In a robot's wrist, this link holds one joint's drive and is clamped to the output of the joint before it. The origin is the centre of the drive's front seam, with y along the drive.

- Drive: a Ø73 rim, seated 17 mm deep. Eight M3 screws on Ø67 reach 6.5 mm into the seat, beside a Ø2.5 × 6 pin. Behind it the body is Ø61.7 to y = 46, then Ø60 round the motor to y = 68, screw heads included. A Ø42 brake follows to y = 78 and a circuit board to y = 85.
- A fitter must reach the board's plugs; a separate cover closes that end.
- Other joint: its axis is parallel to x at y = 64. Its flange has a Ø42 spigot and a Ø61 lip that meets the link at x = 48.2. A clamp grips 1.9 mm behind that face. Two Ø3 dowels lie at radius 25, 120° apart.
- The skin is Ø78 at both joints, smooth and closed to IP54.
- Torque: 54 N m peak.
- 400 a year; €8,000 for tooling.

Two joints at right angles in one smooth skin make a hollow elbow. Milling it from solid would waste most of the block, and a die would cost far more than €8,000. It is sand-cast in A356 and then machined.

The 4 mm wall is what the sand needs. On a Ø78 tube, 54 N m gives under 4 MPa, even in bending. Thicker collars are left where metal is cut: round the Ø73 seat with its Ø62 throat, and behind the clamp's groove.

The room round motor and brake is milled from the same side as the seat, with about 1 mm round them, so a shifted core can't leave metal in their way.

The far end is cut off by a plane that crosses the drive's axis at y = 88 and slants 25°, lower on the side away from the other joint. That bares the board's edge there and keeps metal above the coupling. Three lugs, 4.5 mm thick, take the cover's M2.5 screws.

The model, in FreeCAD:

```python
"""First wrist housing."""

import math
import FreeCAD as App
import Part
from FreeCAD import Vector

WRIST_1_OUT = 53
WRIST_LEG = 64  # J4 axis to the J5 seam, and J5 axis to the J6 seam
LEAD = 0.4  # lead-in on bores, spigots and shaft ends
GAP = 1  # between the end face of a drive's housing and its output flange
DOWEL_ANGLES = (0, 120)
SHIM = 0.2
RELIEF = 0.5
ROTOR_OVERHANG, SHIELD_LIP, BRAKE_PILOT = 0.8, 1, (1.5, 1)  # the brake stands in a collar of this width and height

# J4 to J6
skin_d, wall, mouth_d, mouth_depth, throat_d, collar_t = 78, 4, 73, 17, 62, 12
lip_d, lip_height, lip_t = 61, 1.5, 1.9
flange_t, opening_d = 8, 42
dowel_d, dowel_radius, dowel_seat = 3, 25, 5.5
mounting_count, mounting_m, mounting_length, mounting_circle, mounting_start = 8, 3, 20, 67, 22.5
mounting_pitch = 0.5
pin_d, pin_length, pin_radius, pin_angle = 2.5, 6, 33.5, 45
bearing_z, bearing_width, hub_shoulder = 3, 10, 2.1
cup_l, case_wall = 27.9, 3
stack, winding = 8, 4
rear_width, retainer_t = 4, 1.5
brake_d, brake_l = 42, 11
cap_screw_m, cap_screw_pitch = 2.5, 0.45
boss_d, lug = 7.8, 4.5

# The heights at which they stack up
flange_face = -GAP - flange_t
joint_z = (flange_face - GAP) / 2 + 0.2
root = lip_d / 2 - lip_height
mounting_z = mounting_m + 0.5
cup_z = bearing_z + bearing_width + hub_shoulder
spline_top = cup_z + cup_l
wall_top = spline_top + case_wall
stack_z = wall_top + 1 + winding
rotor_top = stack_z + stack + ROTOR_OVERHANG
boss_z = rotor_top + RELIEF
rear_z = boss_z + SHIELD_LIP
rear_top = rear_z + rear_width
retainer_z = rear_top + SHIM
brake_z = retainer_z + retainer_t
brake_top = brake_z + brake_l

WRIST_HEAD = ((39, 0, -39, 0, 39, 0.5), (39, 7, -39, 22, 40, 0.5), (39, 14, -40, 50, 40, 0.5), (39, 20, -39, 79, 40, 0.52),
              (40, 24, -11, 107, 40, 0.55), (42, 25, 22, 105, 40, 0.5), (44, 25, 44, 103, 39, 0.5))
cap_height, cap_slant, cap_pair, cap_single = 88, 25, (-19, 18.5), 27
SEAT_RELIEF = 1.2  # the opening under a cap is cored this far into the wall, so that its rim ends in a square land
SOCKET_COLLAR, SOCKET_LEDGE, DRIVE_PLAY = 6, 2, 1  # cast metal behind a coupling's neck and within its bore, and the milled room behind a drive's motor and round its brake
ORIGIN, X, Y, Z = Vector(0, 0, 0), Vector(1, 0, 0), Vector(0, 1, 0), Vector(0, 0, 1)
OVER = App.Placement(ORIGIN, App.Rotation(X, 180))


def polar(radius, angle):
    return radius * math.cos(math.radians(angle)), radius * math.sin(math.radians(angle))


def at(x, y, z=0):
    return App.Placement(Vector(x, y, z), App.Rotation())


def placed(place, shape):
    return shape.transformed(place.toMatrix())


def lathed(outline):
    points = [Vector(r, 0, z) for r, z in outline]
    return Part.Face(Part.makePolygon(points + points[:1])).revolve(ORIGIN, Z, 360)


def drill(places, steps):
    """The tools for a set of holes, with steps of radius and depth."""
    tool = lathed([(0, 0.3), (steps[0][0], 0.3), *[(r, -z) for r, z in steps], (0, -steps[-1][1])])
    return [placed(place, tool) for place in places]


def tapped(places, m, pitch, grip, through=False):
    """Tapped through a wall of that thickness, or blind for a screw that grips so far."""
    if through:
        return drill(places, [(m / 2, grip + 0.8)])
    thread = round(grip + 1.6 * pitch, 1)
    depth = round(thread + 2 * pitch + 0.3, 1)
    return drill(places, [(m / 2, thread), ((m - pitch) / 2, thread), ((m - pitch) / 2, depth)])


def reamed(places, d, depth):
    return drill(places, [(d / 2, depth)])


def faired(rows):
    """Four times as many rows, on the cubic spline that the given ones control."""
    for _ in range(2):
        knots = [rows[0], *(tuple((a + 6 * b + c) / 8 for a, b, c in zip(*three)) for three in zip(rows, rows[1:], rows[2:]))]
        between = [tuple((a + b) / 2 for a, b in zip(*two)) for two in zip(rows, rows[1:])]
        rows = [row for pair in zip(knots, between) for row in pair] + [rows[-1]]
    return rows


def spline(points, turns, start, end):
    """The cubic spline through points at even parameters, with these derivatives at its ends."""
    third, last = (turns[1] - turns[0]) / 3, len(points) - 2
    poles = [points[0], points[0] + start * third, *points[1:-1], points[-1] - end * third, points[-1]]
    for _ in range(30):
        for k in range(1, last + 1):
            a, b = 1 / 4 if k == 1 else 1 / 6, 1 / 4 if k == last else 1 / 6
            poles[k + 1] = (points[k] - poles[k] * a - poles[k + 2] * b) * (1 / (1 - a - b))
    curve = Part.BSplineCurve()
    curve.buildFromPolesMultsKnots(poles, [4] + [1] * last + [4], turns, False, 3)
    return curve.toShape()


def arch(inner, outer, crest, half):
    """The upper half of a section: two quarter ellipses that meet over the widest line."""
    turns, lift = [k * math.pi / 12 for k in range(13)], Vector(0, 0, half)
    points = [crest + ((inner if math.cos(t) > 0 else outer) - crest) * abs(math.cos(t)) + lift * math.sin(t) for t in turns]
    return spline(points, turns, lift, lift * -1)


def skin(rows, wall=0):
    """The smooth body through the rows; with a wall, the room inside it."""
    rows, arches = faired(rows), []
    inner, outer = [Vector(r[0], r[1], 0) for r in rows], [Vector(r[2], r[3], 0) for r in rows]
    for k, (*_, half, crest) in enumerate(rows):
        across = (outer[k] - inner[k]).normalize()
        a, b = across, across * -1
        if 0 < k < len(rows) - 1:
            a, b = (App.Rotation(Z, turn).multVec((line[k + 1] - line[k - 1]).normalize()) for line, turn in ((inner, 90), (outer, -90)))
        near, far, widest = inner[k] + a * wall, outer[k] + b * wall, inner[k] + (outer[k] - inner[k]) * crest
        across = (far - near).normalize()
        arches.append(arch(near, far, near + across * (widest - near).dot(across), half - wall))
    top = Part.makeLoft([Part.Wire([a]) for a in arches], False, False, False, 8).Faces[0]
    ends = [Part.Face(Part.Wire([e, e.mirror(ORIGIN, Z)])) for e in top.Edges if e.BoundBox.ZMax > 1]
    shell = Part.makeShell([top, top.mirror(ORIGIN, Z), *ends])
    shell.sewShape()
    return Part.makeSolid(shell)


def frame(origin, x, z):
    return App.Placement(origin, App.Rotation(x, z.cross(x), z))


NEAR = frame(ORIGIN, X, Y)
COUPLING = frame(Vector(WRIST_1_OUT, WRIST_LEG, 0), Vector(0, -1, 0), X)
CAP_SEAT = NEAR * App.Placement(Vector(0, 0, cap_height), App.Rotation(Y, -cap_slant))
CAP_SPOTS = [cap_pair, (cap_pair[0], -cap_pair[1]), (cap_single, 0)]


def mouth_outline():
    """The bore that takes a drive: an H7 pilot, the shoulder that it is screwed to, and the throat."""
    deep = mouth_depth + collar_t + 0.5
    return [(0, -1), (mouth_d / 2 + LEAD, -1), (mouth_d / 2 + LEAD, 0), (mouth_d / 2, LEAD), (mouth_d / 2, mouth_depth),
            (throat_d / 2, mouth_depth), (throat_d / 2, deep), (0, deep)]


def drive_room():
    """What is milled out of the lugs and the wall round the motor and the brake, in one holding with the mouth, wherever the core has left them."""
    case, brake, top = throat_d / 2, brake_d / 2 + DRIVE_PLAY, brake_z + BRAKE_PILOT[1] + DRIVE_PLAY
    return [(0, stack_z), (case, stack_z), (case, top), (brake, top), (brake, brake_top + DRIVE_PLAY), (0, brake_top + DRIVE_PLAY)]


def mouth_holes():
    angles = [mounting_start + k * 360 / mounting_count for k in range(mounting_count)]
    screws = [NEAR * at(*polar(mounting_circle / 2, a), mouth_depth) * OVER for a in angles]
    pin = NEAR * at(*polar(pin_radius, pin_angle), mouth_depth) * OVER
    return (tapped(screws, mounting_m, mounting_pitch, mounting_z + mounting_length - mouth_depth)
            + reamed([pin], pin_d, pin_length / 2 + RELIEF))


def coupling_bore():
    """The H7 bore that an output flange's spigot stands in, from the link's end face inward."""
    r = opening_d / 2
    return [(0, joint_z), (r + LEAD, joint_z), (r, joint_z - LEAD), (r, flange_face - RELIEF), (0, flange_face - RELIEF)]


def coupling_neck():
    """From the link's shoulder through the clamp's groove to the edge of its lip."""
    return [(0, flange_face - 1), (root, flange_face - 1), (root, joint_z - lip_t), (lip_d / 2, joint_z - lip_t),
            (lip_d / 2, joint_z), (0, joint_z)]


def coupling_holes():
    """The dowels are pressed home in these blind holes, and stand out less far than the spigot."""
    return reamed([COUPLING * at(*polar(dowel_radius, a), joint_z) for a in DOWEL_ANGLES], dowel_d, dowel_seat)


def cap_holes():
    return tapped([CAP_SEAT * at(*spot) for spot in CAP_SPOTS], cap_screw_m, cap_screw_pitch, lug, through=True)


def collar(outer, inner, front, back):
    """A disc whose back runs out into the wall on a slope."""
    return [(0, front), (outer, front), (outer, back + math.copysign(0.7 * (outer - inner), back - front)), (inner, back), (0, back)]


def cap_opening():
    """The face of the opening in a cap's seat."""
    seat = placed(CAP_SEAT, Part.makePlane(300, 300, Vector(-150, -150, 0)))
    return seat.common(skin(WRIST_HEAD, wall - SEAT_RELIEF)).Faces[0]


def cap_lug(x, y):
    """A lug for a cap screw, which runs outward into the wall."""
    r = (boss_d - 1) / 2
    slot = Part.Wire([
        Part.LineSegment(Vector(0, -r, 0), Vector(40, -r, 0)).toShape(),
        Part.Arc(Vector(40, -r, 0), Vector(40 + r, 0, 0), Vector(40, r, 0)).toShape(),
        Part.LineSegment(Vector(40, r, 0), Vector(0, r, 0)).toShape(),
        Part.Arc(Vector(0, r, 0), Vector(-r, 0, 0), Vector(0, -r, 0)).toShape(),
    ])
    place = App.Placement(Vector(x, y, -lug), App.Rotation(Z, math.degrees(math.atan2(y, x))))
    return placed(CAP_SEAT * place, Part.Face(slot).extrude(Vector(0, 0, lug + 2)))


def core():
    """The room in a housing, less the collars that its bores are cut in and the lugs for its cap."""
    down = CAP_SEAT.Rotation.multVec(Vector(0, 0, -lug))
    room = skin(WRIST_HEAD, wall).fuse(cap_opening().extrude(down))
    room = room.cut(placed(NEAR, lathed(collar(skin_d / 2 - 1, throat_d / 2 + 1.5, -1, mouth_depth + collar_t))))
    for x, y in CAP_SPOTS:
        room = room.cut(cap_lug(x, y))
    back = flange_face - SOCKET_COLLAR
    room = room.cut(placed(COUPLING, lathed(collar(skin_d / 2 + 2, skin_d / 2 - wall - 3, 0, back))))
    bore = Part.makeCylinder(opening_d / 2 - SOCKET_LEDGE, 0.5 - back, Vector(0, 0, back - 0.5))
    return room.fuse(placed(COUPLING, bore))


casting = skin(WRIST_HEAD)
casting = casting.fuse(placed(COUPLING, lathed(coupling_neck())))
casting = casting.cut(placed(COUPLING, lathed(coupling_bore())))
casting = casting.cut(core())
casting = casting.cut(placed(NEAR, lathed(mouth_outline())))
casting = casting.cut(placed(NEAR, lathed(drive_room())))
casting = casting.cut(placed(CAP_SEAT, Part.makeBox(200, 150, 50, Vector(-100, -75, 0))))
for hole in mouth_holes() + cap_holes() + coupling_holes():
    casting = casting.cut(hole)

result = casting.removeSplitter()
Part.show(result)
```
